- Keeps fingers and dirt away from a belt drive on the end of a factory module. 300 a year, from a machining shop with no money for moulds.
- Datum: large pulley's axis, on the mounting face; x towards the small pulley.
- Mounting plate: x = −51 to 132, y = ±35. M4 threads 6.7 mm deep at (−45, ±28) and (126.5, ±12).
- Large pulley: 30 mm radius over the belt; its shaft ends 34 mm out.
- Small pulley: 32 mm flanges, reaching 27.5 mm out; its axis moves between x = 88 and 97.5 as the belt is tightened.
- It may stand out up to 50 mm and must not overhang the plate.
- Load: knocks and hands only.

The large pulley decides the height inside. Its belt reaches 30 mm from the axis and the plate ends at 35, so walls of 3 mm leave 2 mm of air. That is too little for a folded sheet with flanges inside, and a mould is ruled out. I mill the cover from 6061-T6 plate as one pocket.

It is 40 mm deep with a 3 mm roof, which puts the roof's inside 3 mm beyond the shaft's end. The pocket runs from x = −39 to 121, so the small pulley stays clear at its outermost place, where its flange reaches 113.5. Corners of 8 mm radius let a stout cutter reach 37 mm down.

The ends stay solid, 12 and 11 mm thick, and carry the screws outside the pocket. M4 × 40 screws sit in counterbores 5.5 mm deep and enter the plate by 5.5 mm, short of the thread's end.

CAD program (OpenSCAD, mm):

```openscad
/* Belt cover. The rim is z = 0. */

$fn = 96;

// M4 screws
CLEARANCE = 4.5;
COUNTERBORE = 8;
LEAD_IN = 0.3;
EDGE = 0.4;
WIDTH = 102;
BELOW = 35;
POCKET_R = 8;
COVER_T = 40;
COVER_END = 132;
COVER_CORNER = 1;
COVER_WALL = 3;
COVER_ROOM = [-39, 121];
COVER_SCREWS = [[-45, 28], [-45, -28], [126.5, 12], [126.5, -12]];
COVER_SINK = 5.5;
eps = 0.01;

// Cuts a counterbored hole with a chamfered mouth, down from z = 0.
module counterbored(sink, thickness) {
    r = COUNTERBORE / 2;
    rotate_extrude()
        polygon([
            [0, eps],
            [r + LEAD_IN + eps, eps],
            [r, -LEAD_IN],
            [r, -sink],
            [CLEARANCE / 2, -sink],
            [CLEARANCE / 2, -thickness - eps],
            [0, -thickness - eps]
        ]);
}

// Outline of the cover, the same as the mounting plate's.
module cover_outline() {
    half = [
        [-WIDTH / 2, COVER_CORNER - BELOW],
        [COVER_CORNER - WIDTH / 2, -BELOW],
        [COVER_END - COVER_CORNER, -BELOW],
        [COVER_END, COVER_CORNER - BELOW]
    ];
    polygon(concat(half, [for (i = [3:-1:0]) [half[i][0], -half[i][1]]]));
}

module cover_room() {
    translate([COVER_ROOM[0], COVER_WALL - BELOW])
        square([COVER_ROOM[1] - COVER_ROOM[0], 2 * (BELOW - COVER_WALL)]);
}

// A plate with the edges of both faces broken; its outline is convex.
module slab(z0, z1) {
    hull() {
        translate([0, 0, z0])
            linear_extrude(z1 - z0)
                offset(delta = -EDGE)
                    children();
        translate([0, 0, z0 + EDGE])
            linear_extrude(z1 - z0 - 2 * EDGE)
                children();
    }
}

module room(radius = POCKET_R) {
    offset(r = radius)
        offset(delta = -radius)
            children();
}

difference() {
    slab(0, COVER_T)
        cover_outline();

    translate([0, 0, -eps])
        linear_extrude(COVER_T - COVER_WALL + eps)
            room()
                cover_room();

    for (p = COVER_SCREWS)
        translate([p[0], p[1], COVER_T])
            counterbored(COVER_SINK, COVER_T);
}
```
